Where a servo's lead leaves its housing, it gets bent and pulled by the user, and this part must keep both from the solder joints. The lead is three cores side by side, each 1.25 mm across; the way out is a notch 7.0 mm wide through a 1.4 mm wall, and the closing cover leaves it 3.1 mm high, centred on the lead. Inside, a circuit board begins 1.2 mm behind the wall; outside, the part may reach 7 mm from the wall. It works at −10 to 60 °C.

The part has to bend with the lead and grip it, which suits a soft TPE, moulded with a slide for the wire channel.

Its neck is 7.0 × 3.6 mm. The notch closes to 3.1 mm, so the neck is squeezed by 0.5 mm and clamps the cores in their 3.75 × 1.25 mm channel without glue. A flange of 8.6 × 3.6 × 0.9 mm behind the wall overlaps the notch by 0.8 mm a side and stops the part from being pulled out; it ends 0.2 mm short of the board. The squeeze also keeps it from being pushed in, and an outer flange of 9.0 × 4.8 mm, which lies on the wall, is the last stop. For this the neck is only 1.5 mm long, 0.1 mm more than the wall is thick. With a neck of 2.1 mm the outer flange would stand 0.6 mm off the wall, and the inner flange would meet the board first, after 0.2 mm.

Outside, a nose 5.2 mm long tapers from 6.6 × 3.6 to 5.2 × 3.0 mm. It grows softer toward the tip, which spreads the bend.

CAD program (CadQuery, mm):

```python
"""Strain relief.

X runs inward along the lead, from the middle of the housing; the notched wall lies from X = -20.4 to -19.0.
Y = Z = 0 is the middle of the lead, with Z across the notch's height.
"""

import cadquery as cq

WIRE_D = 1.25
WIRE_PITCH = 1.25
NECK_W, NECK_H, NECK_X = 7.0, 3.6, (-20.4, -18.9)  # from the wall's outer face, on which the outer flange lies
FLANGE_W, FLANGE_H, FLANGE_T = 9.0, 4.8, 0.9
NOSE_X, NOSE_ROOT, NOSE_TIP, NOSE_EDGE_R = -26.5, (6.6, 3.6), (5.2, 3.0), 0.3
KEEPER_W, KEEPER_T = 8.6, 0.9  # the flange inside the case


def wire_channel(length):
    """The three cores side by side, through the strain relief from its inner end."""
    return (
        cq.Workplane("YZ", origin=(NECK_X[1] + KEEPER_T, 0, 0))
        .slot2D(2 * WIRE_PITCH + WIRE_D, WIRE_D)
        .extrude(-length)
    )


root_x = NECK_X[0] - FLANGE_T

# Tapered nose
nose_tip = cq.Sketch().rect(*NOSE_TIP).vertices().fillet(2 * NOSE_EDGE_R).reset()
nose_root = cq.Sketch().rect(*NOSE_ROOT).vertices().fillet(2 * NOSE_EDGE_R).reset()
nose = (
    cq.Workplane("YZ", origin=(NOSE_X, 0, 0))
    .placeSketch(nose_tip, nose_root.moved(cq.Location((0, 0, root_x - NOSE_X))))
    .loft()
    .faces("<X")
    .edges()
    .fillet(NOSE_EDGE_R)
)

# Outer flange, the neck in the case's notch, and the flange behind the wall
flange = (
    cq.Workplane("YZ", origin=(root_x, 0, 0))
    .rect(FLANGE_W, FLANGE_H)
    .extrude(FLANGE_T)
    .edges()
    .fillet(NOSE_EDGE_R)
)
neck = (
    cq.Workplane("YZ", origin=(NECK_X[0], 0, 0))
    .rect(NECK_W, NECK_H)
    .extrude(NECK_X[1] - NECK_X[0])
)
keeper = (
    cq.Workplane("YZ", origin=(NECK_X[1], 0, 0))
    .rect(KEEPER_W, NECK_H)
    .extrude(KEEPER_T)
    .edges("|X")
    .fillet(NOSE_EDGE_R)
)

result = (
    nose.union(flange)
    .union(neck)
    .union(keeper)
    .cut(wire_channel(NECK_X[1] + KEEPER_T - NOSE_X))
)
```
